A conveyor's legs are joined in pairs near the floor, so that the frame does not rack when someone leans on it. The legs are 50 mm square, with 542 mm between their facing sides. On each leg's outer face lies a 3 mm steel tab, 84 mm high, which ends flush with the leg's inner side; the tie is welded to the two tabs, its outer side flush with theirs, and comes off with them. A push of 300 N at roller height, shared by the two ties, bends each end by about 40 N m. Provide two spare places for M6 screws, 76 mm apart about the middle. The need is 400 a year.

The weak point is the weld to a tab only 3 mm thick, whose edge meets just the tie's outer wall of 2 mm. The joint's strength grows with that wall but with the square of the tie's height, so the height matters more. At 40 mm high the joint has 2 × 40² / 6 = 533 mm³, and 40 N m stresses it by 75 MPa. At 25 mm high it would be 192 MPa, which is more than I want in a weld on thin steel.

Box tube of 40 × 40 × 2 in S235 gives that height. The tube itself sees only about 11 MPa, and it resists twist when the floor is uneven. It is 540 mm long, sawn square. At 542 mm, the full gap between the legs, it would have no play for paint and sawing, and could jam between the legs instead of coming off with its tabs. The welds bridge the 1 mm that this leaves at each end.

The spare places are two Ø6.6 holes drilled right through both walls, 38 mm either side of the middle. Long screws with nuts can use them without a thread in the 2 mm wall.

The part in CadQuery (millimetres):

```python
"""Cross tie, drawn on end: z runs along it from the middle of one end, and y points up on the conveyor."""

import cadquery as cq

CLEAR = {3: 3.4, 4: 4.5, 5: 5.5, 6: 6.6, 8: 9, 10: 11, 12: 13.5, 16: 17.5}
LEG = 50
LEG_WALL = 2
LEG_Y = 296
TIE = 40
TIE_HOLE_Y = 38
TIE_PLAY = 1  # between each end and its leg, for paint and sawing; the weld to the tab bridges it
CROSS_TIE = 2 * LEG_Y - LEG - 2 * TIE_PLAY


def make_box_tube(w, h, wall, length, r=None):
    r = r or 2 * wall
    bore = (
        cq.Workplane("XY")
        .rect(w - 2 * wall, h - 2 * wall)
        .extrude(length)
        .edges("|Z")
        .fillet(r - wall)
    )
    return cq.Workplane("XY").rect(w, h).extrude(length).edges("|Z").fillet(r).cut(bore)


TIE_HOLES = [(0, way * TIE_HOLE_Y) for way in (-1, 1)]

tie = (
    make_box_tube(TIE, TIE, LEG_WALL, CROSS_TIE)
    .faces(">X")
    .workplane(origin=(0, 0, CROSS_TIE / 2))
    .pushPoints(TIE_HOLES)
    .hole(CLEAR[6])
)

result = tie
```
